Fitters look at a drive belt, and measure its tension, through an opening in an aluminium lid. Close that opening.

Datum: the middle of the opening.
- The opening is 72 mm wide and 70 long, with 10 mm corners. The lid is 14 mm thick and may be tapped.
- Free surface around it: 42 mm to either side, 49 mm toward the leg's fork and 59 mm the other way.
- Nothing may reach through the lid to the belt.
- It keeps out dust and fingers and carries no load. It faces down, so it must not drop when loosened by one turn.
- Indoors, opened a few times a year with a common hex key.
- 180 a year.

With no load to carry, a flat sheet is enough. I choose 2 mm aluminium 5052, laser-cut, tumbled and anodised. It stays flat over the opening, does not corrode against the aluminium lid, and needs no tool of its own.

The sheet is 82 × 92 mm. That overlaps the opening by 5 mm at the sides, which is all the free surface allows with a little clearance, and by 11 mm at the ends. The extra length at the ends makes room for the screws.

Two M4 screws, 81 mm apart on the centreline, hold it. They stand 5.5 mm outside the opening and 5.5 mm inside the sheet's edge. An 8 mm screw enters the lid by 6, so it never comes through. Two are enough to keep a stiff small plate down, and one turn leaves either of them well engaged. The corners are rounded to 5 mm for the fitter's hands.

The part in OpenSCAD (millimetres):

```openscad
// Hatch cover.

$fn = 96;

clear = 4.5;  // ISO 273 medium, M4

width = 82;
length = 92;
t = 2;
r = 5;
pitch = 81;

eps = 0.01;

hatch_screws = [for (k = [-1, 1]) [0, k * pitch / 2]];

module rounded_rectangle(width, length, r) {
    offset(r = r)
        square([width - 2 * r, length - 2 * r], center = true);
}

module cover() {
    difference() {
        linear_extrude(height = t)
            rounded_rectangle(width, length, r);
        for (p = hatch_screws)
            translate([p[0], p[1], -eps])
                cylinder(d = clear, h = t + 2 * eps);
    }
}

cover();
```
